Design the bar on which a charging dock's pin lands when a robot backs in. One robot has three, for plus, minus and a pilot signal, so we need 3,000 a year. The pin has a flat 8 mm head, presses with 20 N, carries up to 10 A and may arrive 15 mm to either side. The bar lies in an insulating pocket of 48.4 × 14.4 mm, 3 mm deep, with 3.5 mm corners, and must stand proud of it. From the pocket's centre, M4 screws come from behind at -17, 0 and 17 mm along its length and reach 4 mm into the bar; the middle one clamps the cable. The contact sees daily use in unheated halls.

Copper carries the current with ease: even beside a hole, 10 A/(10 × 5) is 0.2 A/mm². What counts is the surface, so the bar is tumbled and silver plated to keep its contact resistance low.

I make it 48 × 14 × 5 mm, a loose fit in the pocket. The thickness does two jobs. It leaves 2 mm standing proud, and it holds 4 mm of thread with the screws' tips still 1 mm below the face.

The three M4 holes go right through, which suits cutting and tapping. A pin in the middle lands over one of them, but its 8 mm head bridges the hole and touches on a ring. Sideways, the head stays on the bar up to 20 mm from the centre, against the 15 mm asked. The blank is a plain laser-cut outline with 3.5 mm corners.

CAD program (OpenSCAD, mm):

```openscad
// Charging contact.

$fn = 96;

contact = [48, 14, 5];
contact_corner = 3.5;
contact_screws = [[-17, 0], [17, 0]];
terminal = [0, 0];
hole_d = 4;
eps = 0.01;

module rounded_rectangle(size, r) {
    offset(r = r)
        square([size[0] - 2 * r, size[1] - 2 * r], center = true);
}

// Cuts round holes from the part that is being drawn.
module holes(d, places) {
    for (p = places)
        translate([p[0], p[1], -eps])
            cylinder(d = d, h = contact[2] + 2 * eps);
}

difference() {
    linear_extrude(height = contact[2])
        rounded_rectangle(contact, contact_corner);
    holes(hole_d, concat(contact_screws, [terminal]));
}
```
